Each hand lever of a water-driven toy arm swings between two side plates. Design the left one; 300,000 a year.

Datum: the lever's pivot, on the lever's middle plane; x runs back, y up, z outwards.
- The lever is 15.4 mm thick and turns on a 5 mm stub that reaches z 11.6.
- A sprung rubber pad in the lever rubs on the plates at 26.5 mm radius, over the upper half circle, with 12 N on each plate. It must hold at any angle.
- The lever pushes a water cylinder, which swings on 3.6 mm pins at x -81, y 8, ending at z 13.5. Its shoulder reaches z 9.8. Each plate takes up to 43 N there.
- The deck lies at y -5.5. It has slots for tongues 7 x 2.6 mm, 3 deep, at x -72 and 14, z 12.6.
- The right plate faces this one from z -8 outwards, with sockets for 2 mm pegs at x ±21.5, y 4.

The cylinder pushes the lever away from its own pins, so I put both pivots in one piece. A rail joins the arc to the cylinder's bearing and carries that force, and the deck's slots mainly take the hand's push.

ABS is stiff enough at 1 mm and moulds cleanly at 300,000 a year. The mould parts at the rail, so arc and bosses draw both ways.

The arc is a smooth half circle of 26.5 mm radius, from z 8 to 16.6, so the brake feels the same at every angle. Its rim is 1.2 mm thick, and a rib from the pivot boss backs it at the top. The lever clears the plate by 0.3 mm. Both pivots have 0.25 mm of play.

Two long posts cross to the other plate and end in splined pegs. They keep the pair parallel, so the lever's stubs can't slip out. Two tongues press into the deck.

The model, in build123d:

```python
"""Track left."""

from math import atan2, cos, radians, sin, tan
from build123d import *

DRAFT = 1
BOSS_DRAFT, POST_DRAFT = 0.5, 0.7
PLAY = 0.25  # on the diameter of a running fit
BITE = 0.2
LEAD_IN = 0.3
PEG_D, SMALL_PEG_D, PEG_LENGTH, POST_D, SOCKET_D = 2.6, 2, 3, 3.4, 4.6
TENON = (7, 2.6, 3)  # long, thick, deep
PIN_D = 3.6  # trunnions and link pins
WELL_FLOOR = 4.5
LEVER_PIVOT, MASTER_PIVOT = (147, 10), (66, 18)
LEVER_STUB_D = 5
TRACK_R = 26.5
TRACK_IN = 8
TRACK_OUT = 16.6
TRACK_WALL = 1
RAIL_Z = 11.3
TRACK_TENONS, TRACK_TIES = (-72, 14), [(-21.5, 4), (21.5, 4)]


def polar(r, angle, centre=(0, 0)):
    return centre[0] + r * cos(radians(angle)), centre[1] + r * sin(radians(angle))


def rect(x0, y0, x1, y1, r=0):
    return [(x0, y0, r), (x1, y0, r), (x1, y1, r), (x0, y1, r)]


def slot(x, y, w, h, r=0):
    return rect(x - w / 2, y - h / 2, x + w / 2, y + h / 2, r)


def outline(points, inset=0.0, z=0.0):
    """The sketch through corners (x, y) or (x, y, radius) at height z, drawn in by inset: one for all sides, or one for each."""
    insets = inset if isinstance(inset, list) else [inset] * len(points)
    corners = [Vector(p[0], p[1], z) for p in points]
    hand = 1 if sum(a.cross(b).Z for a, b in zip(corners, corners[1:] + corners[:1])) > 0 else -1
    bends = []
    for k, corner in enumerate(corners):
        come, go = (corner - corners[k - 1]).normalized(), (corners[(k + 1) % len(corners)] - corner).normalized()
        turn = atan2(come.cross(go).Z, come.dot(go))
        corner += (go * insets[k - 1] - come * insets[k]) * (hand / sin(turn)) if abs(turn) > 1e-6 else Vector(0, 0, hand).cross(go) * insets[k]
        if len(points[k]) > 2 and points[k][2]:
            r = max(points[k][2] - insets[k] * (1 if turn * hand > 0 else -1), 0.2)
            leg = r * tan(abs(turn) / 2)
            bends.append((corner - come * leg, corner + (go - come).normalized() * (r / cos(turn / 2) - r), corner + go * leg))
        else:
            bends.append((corner,))
    edges = []
    for bend, after in zip(bends, bends[1:] + bends[:1]):
        edges += [Edge.make_three_point_arc(*bend)] if len(bend) > 1 else []
        edges += [Edge.make_line(bend[-1], after[0])] if (after[0] - bend[-1]).length > 1e-6 else []
    return Face(Wire(edges))


def prism(points, z0, z1, inset=0.0, draft=DRAFT, edge=0.0, bevel=(0, 0), at=Plane.XY):
    """A sketch drawn from z0 to z1, leaning in by the draft. Its far edge is rounded, only broken if that is 1 or less, or bevelled (high, wide)."""
    edge, bevel = (0, (0.6 * edge, 0.6 * edge)) if 0 < edge <= 1 else (edge, bevel)
    way, lean = (1 if z1 > z0 else -1), tan(radians(draft))
    knee = z1 - way * bevel[0]
    levels = [(z0, inset), (knee, inset + lean * abs(knee - z0))]
    levels += [(z1, levels[1][1] + bevel[1])] if bevel[0] else []
    solid = Solid.make_loft([outline(points, i, z).outer_wire() for z, i in levels], ruled=True)
    if edge:
        solid = solid.fillet(edge, solid.faces().sort_by(Axis.Z)[-1 if way > 0 else 0].edges())
    return at * solid


def turned(profile, axis=Axis.Z, at=(0, 0, 0)):
    """A profile of (radius, place along the axis) or (radius, place, corner radius), revolved about Z or X."""
    section = Plane.XZ * outline(profile) if axis == Axis.Z else outline([(p[1], p[0], *p[2:]) for p in profile])
    return Pos(*at) * Solid.revolve(section, 360, axis)


def post(spot, d, z0, z1, draft=BOSS_DRAFT, tip=0.0, at=Plane.XY):
    """A round post, or the pin that cores a hole: d across at z0, with a chamfer at its tip."""
    way, r = (1 if z1 > z0 else -1), d / 2 - abs(z1 - z0) * tan(radians(draft))
    end = [(r, z1 - way * tip), (r - tip, z1)] if tip else [(r, z1)]
    return at * turned([(0, z0), (d / 2, z0), *end, (0, z1)], at=(*spot, 0))


def hole(spot, d, z0, z1, lead=LEAD_IN, at=Plane.XY):
    """A seat from its mouth at z0, with a lead-in, and without draft."""
    way = 1 if z1 > z0 else -1
    return at * turned([(0, z0 - way * 0.1), (d / 2 + lead + 0.1, z0 - way * 0.1), (d / 2, z0 + way * lead), (d / 2, z1), (0, z1)], at=(*spot, 0))


def cut(*tools):
    add(list(tools), mode=Mode.SUBTRACT)


def pad(*sizes, **named):
    add(prism(*sizes, **named))


def pocket(*sizes, **named):
    cut(prism(*sizes, **named))


def peg(spot, d, z0, z1, at=Plane.XY):
    """A peg with a lead-in and six sharp splines, which crush in a round hole of d and spare its wall."""
    return prism([polar((d + BITE) / 2 * (0.75 if k % 2 else 1), 30 * k, spot) for k in range(12)], z0, z1, draft=0, bevel=(0.4, LEAD_IN), at=at)


def pegs(spots, root, face=0.0, d=PEG_D):
    """Posts from a wall at root to the joint face, each with a peg beyond it."""
    way = 1 if face > root else -1
    foot = (POST_D + d - PEG_D) + 2 * abs(face - root) * tan(radians(POST_DRAFT))
    add([post(spot, foot, root, face, POST_DRAFT) for spot in spots] + [peg(spot, d, face, face + way * (PEG_LENGTH - 0.2)) for spot in spots])


def sockets(spots, root, face=0.0, d=PEG_D, deep=None):
    """Bosses from a wall at root to the joint face, cored for pegs."""
    way = 1 if face > root else -1
    add([post(spot, SOCKET_D + d - PEG_D + 2 * abs(face - root) * tan(radians(POST_DRAFT)), root, face, POST_DRAFT) for spot in spots])
    floor = face - way * (deep or abs(face - root) - 0.6)
    cut(*[hole(spot, d, face, face - way * PEG_LENGTH) + post(spot, d - 0.04, face - way, floor) for spot in spots])


def tenon(x, y, z, way=-1, size=TENON):
    """A flat tongue along y, from the face at y, with a lead-in."""
    long, thick, deep = size
    return prism(slot(z, x, thick, long), y - way * 0.8, y + way * (deep - 0.1), draft=0, bevel=(0.4, 0.4), at=Plane.ZX)


pegged = True

r, floor, rim = TRACK_R, WELL_FLOOR - LEVER_PIVOT[1], 1.2
trunnion = (MASTER_PIVOT[0] - LEVER_PIVOT[0], MASTER_PIVOT[1] - LEVER_PIVOT[1])
arc = [(-r, floor), (r, floor), (r, r, r), (-r, r, r)]
rail = [(trunnion[0] - 4.5, floor), (trunnion[0] + 14, floor), (trunnion[0] + 19, 4.5), (-r + 0.9, 4.5), (-r + 2.4, 10), (trunnion[0] + 6, 10), (trunnion[0] + 3, trunnion[1] + 4.2, 3), (trunnion[0] - 4.5, trunnion[1] + 4.2, 3)]
with BuildPart() as track:
    add([prism(arc, RAIL_Z, TRACK_OUT, edge=1.6), prism(arc, RAIL_Z, TRACK_IN, bevel=(1.2, 0.6))])
    pad(rail, RAIL_Z, RAIL_Z + TRACK_WALL)
    # A band runs round the outer face, with a small stud inside it
    add(turned([(r - 5, TRACK_OUT - 0.5), (r - 1.8, TRACK_OUT - 0.5), (r - 2.4, TRACK_OUT + 0.4), (r - 4.4, TRACK_OUT + 0.4)]) & prism(rect(-r, 0, r, r), RAIL_Z, TRACK_OUT + 1))
    add(post((7, 18), 3, TRACK_OUT - 0.5, TRACK_OUT + 0.6, DRAFT, LEAD_IN))
    add(post(trunnion, PIN_D + 3, RAIL_Z + 0.5, RAIL_Z - 1.2))
    pocket([(-r, floor - 3), (TRACK_TENONS[1] - 4, floor - 3), (TRACK_TENONS[1] - 4, floor), (r, floor), *arc[2:]], TRACK_IN, TRACK_OUT - TRACK_WALL, rim, edge=0.6)
    add(post((0, 0), LEVER_STUB_D + 2.6, TRACK_OUT - 0.5, TRACK_IN, DRAFT))
    pad(rect(-0.55, 3, 0.55, r - 1), TRACK_OUT - 0.5, RAIL_Z + 1.5, draft=BOSS_DRAFT)  # a rib backs the rim
    cut(hole((0, 0), LEVER_STUB_D + PLAY, TRACK_IN, TRACK_IN + 4), post((0, 0), LEVER_STUB_D - 0.2, TRACK_IN + 3, TRACK_OUT - TRACK_WALL, DRAFT), hole(trunnion, PIN_D + PLAY, RAIL_Z - 1.2, RAIL_Z + 2))
    add([tenon(x, floor, RAIL_Z + TENON[1] / 2) for x in TRACK_TENONS])
    pad(slot(TRACK_TENONS[0], floor + 1, TENON[0] + 2, 1.9), RAIL_Z + 0.5, RAIL_Z + TENON[1] + 0.3)
    (pegs if pegged else sockets)(TRACK_TIES, TRACK_OUT - 0.6, -TRACK_IN if pegged else TRACK_IN, SMALL_PEG_D)

result = track.part
```
